The roll motor of a small gimbal turns this arm, which carries the pitch motor and the camera, together up to 0.8 kg. The motor's face has four M2.5 threads at 8.5 mm radius round a shaft head of 12 x 1.5 mm; a bracket with a 14.1 mm channel is held on the arm by an M4 thumbscrew, 63 mm from the roll axis and adjustable by 10 mm each way, so that the load balances. That load's centre lies on the roll axis, up to 100 mm ahead of the arm, and landings reach 3 g; 200 are made a year.

The load sits well ahead of the arm, so twist matters more than bending: 23.5 N x 100 mm = 2.4 N m. Beside the slot there are two strips of about 5 x 5 mm, which see some 47 MPa of shear. Milled 6061-T6 takes that at a thickness of 5 mm.

The arm is 14 mm wide to fit the bracket's channel, and stands on edge against the weight. Its slot is 4.2 mm wide and runs from 38 to 76 mm, which covers the thumbscrew's 53 to 73 mm with some to spare.

At the motor it widens to a 27 mm hub with a boss 2 mm high. That gives depth for a recess that centres on the shaft's head, and for four screw heads sunk 3 mm, with 4 mm of metal under them. A 3 mm hole marks the axis. Fillets of 4 mm lead from hub to arm.

CAD program (CadQuery, mm):

```python
"""Swing arm."""

import cadquery as cq

CLEAR = {2: 2.4, 2.5: 2.9, 3: 3.4, 4: 4.5}  # clearance holes by thread
LEAD_IN = 0.3
GIMBAL_SCREWS = [(8.5, 0), (0, 8.5), (-8.5, 0), (0, -8.5)]
GIMBAL_HEAD = (12, 1.5)
PILOT_PLAY = 0.05
LINK_W = 14
LINK_T = 5
LINK_SLOT = 4.2
BELL_HUB = 27
HUB_BOSS = 2
SWING_L = 80
HUB_EYE = 3


def link_blank(hub, length, thickness):
    """A bar along +x with a round hub."""
    bar = (
        cq.Workplane("XY")
        .box(length, LINK_W, thickness, centered=(False, True, False))
        .edges("|Z and >X")
        .fillet(3)
    )
    joint_x = ((hub / 2) ** 2 - (LINK_W / 2) ** 2) ** 0.5
    return (
        cq.Workplane("XY")
        .circle(hub / 2)
        .extrude(thickness)
        .union(bar)
        .edges("|Z")
        .edges(cq.selectors.BoxSelector((joint_x - 1, -LINK_W, 0), (joint_x + 1, LINK_W, thickness)))
        .fillet(4)
    )


length = SWING_L
slot = (38, SWING_L - 4)
way = HUB_EYE
thickness = LINK_T
top = LINK_T + HUB_BOSS

boss = cq.Workplane("XY").circle(BELL_HUB / 2 - 1).extrude(top)
slot_cut = (
    cq.Workplane("XY")
    .center(sum(slot) / 2, 0)
    .slot2D(slot[1] - slot[0], LINK_SLOT)
    .extrude(thickness)
)
# pilots on the shaft's head
pilot = cq.Workplane("XY").circle((GIMBAL_HEAD[0] + PILOT_PLAY) / 2).extrude(GIMBAL_HEAD[1] + 0.5)

link = link_blank(BELL_HUB, length, thickness).union(boss).cut(slot_cut).cut(pilot)

result = (
    link
    .copyWorkplane(cq.Workplane("XY", origin=(0, 0, top)))
    .pushPoints([(0, 0)])
    .cskHole(way, way + 2 * LEAD_IN, 90)
    .copyWorkplane(cq.Workplane("XY", origin=(0, 0, top)))
    .pushPoints(GIMBAL_SCREWS)
    .cboreHole(CLEAR[2.5], 5, 3)
)
```
